This part closes the top of a folding toy quadcopter and carries its power button; 300,000 are needed a year. Sizes are in mm: x from the centreline, y rearward, z from the floor. It rests on the frame's rim at z = 43.3 ahead of y = -7, on the deck at z = 30.5 behind that, and over a nose bar that ends at y = -73. Tapping screws of 1.7 x 5 come up through frame seats at (±22, -47.5, 41) and (±10, 42, 37). A switch at (0, -8.5) has its top at z = 41 and needs 1.6 N over 0.25 of travel. A lamp lens of 4.8 x 23 sits at (0, 14). Leads inside reach z = 45, and the front hinges' screw heads z = 46 at (±21, -26.5). Folded arms lie alongside, at |x| = 20 near y = -2 and 17.4 near y = 39; their blades lie over the roof's edges, as low as z = 48.3 at |x| = 14 and 47.8 at |x| = 18 near y = 2. Nothing may rise above z = 55, and the craft gets dropped.

At 300,000 a year an ABS moulding can include the button, so no separate cap or spring is needed. The wall is 1 mm under a crowned roof with a facet on each side, highest at z = 51. It falls toward the rear and the sides, and passes only about 0.5 mm under the folded blades and 0.4 mm over the hinge screws' heads.

The skirt exists only behind the waist, where the seat drops to the deck. There the sides narrow from about 19.5 to 16.5 mm off the centreline and stay clear of the folded arms.

The button is a 7.8 mm disc on a 3.8 mm tongue, freed by a 0.7 mm slit. Its stem ends 0.3 mm above the switch, so it moves 0.55 mm. Bending over the 3.6 mm neck, about 6.7 mm from the stem, strains the skin by 0.5 x (0.55 / 6.7) / 3.6 = 1.1% on average and about 1.4% at the root, which ABS takes. A raised ring and bar guide the fingertip.

The four 3.8 mm screw bosses are cored up to the roof against sink marks.

The part in FreeCAD (millimetres):

```python
"""Top cover."""

import math
import FreeCAD as App
import Part
from FreeCAD import Vector

DRAFT = 1.0
PLAY = 0.1
LEAD_IN = 0.3
LARGE_L = 5
LARGE_PILOT = 1.35
LARGE_BOSS = 3.8
DECK = 30.5
TAIL = 51.3
WAIST_Y = -7.4
RIM_Z = 43.3
NOSE_Y = -56.4
CHIN_TOP = 40.3
COVER_SCREWS = [(22, -47.5, 41), (10, 42, 37)]  # x, y and the height at which the bosses meet
COVER = [(0, -73.4, 40), (15.6, -70.6, 3), (26.5, -56.2, 3), (27.8, -41), (28.6, -17, 1.5), (19.3, WAIST_Y, 0.5), (16.4, 39.5, 2), (14.1, 48, 2)]
COVER_DRAFT, COVER_WALL, COVER_BEVEL, NOSE_BEVEL = 1.5, 1, 0.4, 0.6
ROOF = [(-76, 49.2, 16, 48.2, 0.22), (-60, 50.7, 16.5, 49.5, 0.25), (-42, 51, 16.4, 49.8, 0.27), (-22, 50.4, 15.8, 48.9, 0.29),
        (-4, 49.5, 15.3, 48, 0.5), (16, 48.1, 14.6, 46.5, 1), (35, 45.8, 13.9, 44.3, 1.15), (53, 42.8, 13.3, 41.6, 1.2)]
BUTTON_Y, BUTTON_D, SLIT, TONGUE_W, TONGUE_ROOT = -7, 7.8, 0.7, 3.8, 0
BUTTON_RING, BUTTON_BAR, BUTTON_RELIEF = 4.8, (0.5, 2.8), 0.15  # raised for the fingertip
SWITCH_Y, STEM_D, STEM_GAP = -8.5, 2.2, 0.3
LENS_Y = 14
LENS_L = 23
LENS_W = 4.8
BAR_FRONT = [(16.6, CHIN_TOP), (19.6, 37), (29, 38), (29, 45.2), (16, 47.5), (0, 48.2)]
FLIGHT_Z = 33.2
FLIGHT_T = 0.8
SWITCH_H = 7
FLIGHT_TOP = FLIGHT_Z + FLIGHT_T


def tan(degrees):
    return math.tan(math.radians(degrees))


def polar(r, degrees):
    return r * math.cos(math.radians(degrees)), r * math.sin(math.radians(degrees))


def whole(half):
    """An outline, or a list of places, with its mirror image about x = 0."""
    return list(half) + [(-p[0], *p[1:]) for p in reversed(half) if p[0]]


def centred(x, y, width, length, r=0):
    dx, dy = width / 2, length / 2
    return [(x - dx, y - dy, r), (x + dx, y - dy, r), (x + dx, y + dy, r), (x - dx, y + dy, r)]


def plan(corners, z=0, inset=0):
    """The wire of an outline with rounded corners, at height z and moved in by inset."""
    points = [Vector(c[0], c[1], z) for c in corners]
    sense = math.copysign(1, sum(a.cross(b).z for a, b in zip(points, points[1:] + points[:1])))
    bends = []
    for k, (corner, sharp) in enumerate(zip(corners, points)):
        into = (sharp - points[k - 1]).normalize()
        out = (points[(k + 1) % len(points)] - sharp).normalize()
        turn = math.atan2(into.cross(out).z, into.dot(out))
        inward = Vector(0, 0, sense).cross(into + out).normalize()
        point = sharp + inward * (inset / math.cos(turn / 2))
        if len(corner) > 2 and corner[2]:
            r = max(corner[2] - inset * math.copysign(1, turn * sense), 0.1)
            run = r * math.tan(abs(turn) / 2)
            middle = point + (out - into).normalize() * (r * (1 / math.cos(turn / 2) - 1))
            bends.append([point - into * run, middle, point + out * run])
        else:
            bends.append([point])
    edges = []
    for bend, following in zip(bends, bends[1:] + bends[:1]):
        if len(bend) == 3:
            edges.append(Part.Arc(*bend).toShape())
        if (following[0] - bend[-1]).Length > 1e-5:
            edges.append(Part.makeLine(bend[-1], following[0]))
    return Part.Wire(edges)


def prism(corners, z0, z1, draft=DRAFT, inset=0):
    """An outline drawn from z0 to z1, narrowing on the way by its draft."""
    return Part.makeLoft([plan(corners, z0, inset), plan(corners, z1, inset + abs(z1 - z0) * tan(draft))], True, True)


def post(at, d, z0, z1, draft=DRAFT):
    """A round post or hole of diameter d at z0, narrowing toward z1 above it."""
    return Part.makeCone(d / 2, d / 2 - (z1 - z0) * tan(draft), z1 - z0, Vector(at[0], at[1], z0))


def boss(at, d, root, tip):
    return post(at, d, tip, root, -DRAFT)


def bore(at, d, mouth, end, lead=LEAD_IN):
    """A straight cored hole with a lead-in at its mouth."""
    x, y = at
    flare = Part.makeCone(d / 2 + lead / 2, d / 2, lead, Vector(x, y, mouth))
    return flare.fuse(Part.makeCylinder(d / 2, end - mouth - lead, Vector(x, y, mouth + lead)))


def roof(depth=0):
    """All that lies under the roof's skin, or depth below it: a crowned middle panel between two facets."""
    sections = []
    for y, top, x, z, slope in ROOF:
        crown, facet = math.atan(2 * (top - z) / x), math.atan(slope)
        dx, dz = polar(depth / math.cos((facet - crown) / 2), 90 - math.degrees(crown + facet) / 2)
        x, z, far, low = x - dx, z - dz, 31, 12
        edge = z - slope * (far - x)
        rim = [Vector(x, y, z), Vector(far, y, edge), Vector(far, y, low), Vector(-far, y, low), Vector(-far, y, edge), Vector(-x, y, z)]
        arc = Part.Arc(rim[-1], Vector(0, y, top - depth), rim[0]).toShape()
        sections.append(Part.Wire([arc] + [Part.makeLine(a, b) for a, b in zip(rim, rim[1:])]))
    return Part.makeLoft(sections, True, False, False, 8)


def cover_skin(depth=0, foot=DECK):
    skin = prism(whole(COVER), foot, 54, COVER_DRAFT, depth - (RIM_Z - foot) * tan(COVER_DRAFT))
    return skin.common(roof(depth))


def bar_room(inset=0):
    """The nose bar's outline from ahead, drawn toward the nose."""
    return prism(whole(BAR_FRONT), -NOSE_Y, 76, 0.7, inset).rotated(Vector(0, 0, 0), Vector(1, 0, 0), 90)


def under_rim(x0, x1):
    corners = [(-90, DECK - 1), (WAIST_Y + 0.5, DECK - 1), (WAIST_Y + 0.1, RIM_Z), (-90, RIM_Z)]
    points = [Vector(x0, y, z) for y, z in corners]
    return Part.Face(Part.makePolygon(points + points[:1])).extrude(Vector(x1 - x0, 0, 0))


def button(grow=0):
    """The power button's disc and tongue, widened by grow."""
    width = TONGUE_W + grow
    disc = Part.makeCylinder((BUTTON_D + grow) / 2, 5, Vector(0, BUTTON_Y, 47))
    return disc.fuse(Part.makeBox(width, TONGUE_ROOT - BUTTON_Y, 5, Vector(-width / 2, BUTTON_Y, 47)))


cover = cover_skin()
for front, back, bevel in ((COVER[0][1], COVER[1][1] + 0.5, NOSE_BEVEL), (NOSE_Y, TAIL, COVER_BEVEL)):
    walls = [f for f in cover.Faces if abs(f.normalAt(*f.Surface.parameter(f.CenterOfMass)).z) < 0.1]
    eaves = [e for f in walls for e in f.Edges
             if e.BoundBox.ZMin > DECK + 1 and e.Length > 3 and front <= e.CenterOfMass.y <= back]
    cover = cover.makeChamfer(bevel, eaves)
stem = boss((0, SWITCH_Y), STEM_D, 52, FLIGHT_TOP + SWITCH_H + STEM_GAP)
cover = cover.cut(cover_skin(COVER_WALL, DECK - 1).cut(stem))

# The skirt runs behind the waist only; ahead of it the rim lies on the frame and the nose bar.
for x0, x1 in ((16, 45), (-45, -16)):
    cover = cover.cut(under_rim(x0, x1))
cover = cover.cut(Part.makeBox(64, NOSE_Y + 80, RIM_Z - DECK + 1, Vector(-32, -80, DECK - 1)))
cover = cover.cut(bar_room(-0.02))

ceiling = roof(COVER_WALL / 2)
for x, y, z in whole(COVER_SCREWS):
    pillar = boss((x, y), LARGE_BOSS, 52, z)
    pillar = pillar.cut(bore((x, y), LARGE_PILOT, z, z + LARGE_L - 0.3))
    pillar = pillar.cut(post((x, y), LARGE_PILOT, z + LARGE_L - 0.3, 52))  # cored up to the roof, against sink
    cover = cover.fuse(pillar.common(ceiling))

# Power button: a disc on a tongue, freed by one slit.
cover = cover.cut(button(2 * SLIT).cut(button()))
ring = Part.makeCylinder(BUTTON_RING / 2, 5, Vector(0, BUTTON_Y, 47))
ring = ring.cut(Part.makeCylinder(BUTTON_RING / 2 - BUTTON_BAR[0], 5, Vector(0, BUTTON_Y, 47)))
bar = Part.makeBox(BUTTON_BAR[0], BUTTON_BAR[1], 5, Vector(-BUTTON_BAR[0] / 2, BUTTON_Y - BUTTON_BAR[1] / 2, 47))
relief = roof(-BUTTON_RELIEF)
for mark in (ring, bar):
    cover = cover.fuse(mark.common(relief).cut(ceiling))

lens = plan(centred(0, LENS_Y, LENS_W + PLAY, LENS_L + PLAY, LENS_W / 2 - PLAY), 44)
cover = cover.cut(Part.Face(lens).extrude(Vector(0, 0, 8)))

result = cover.removeSplitter()
Part.show(result)
```
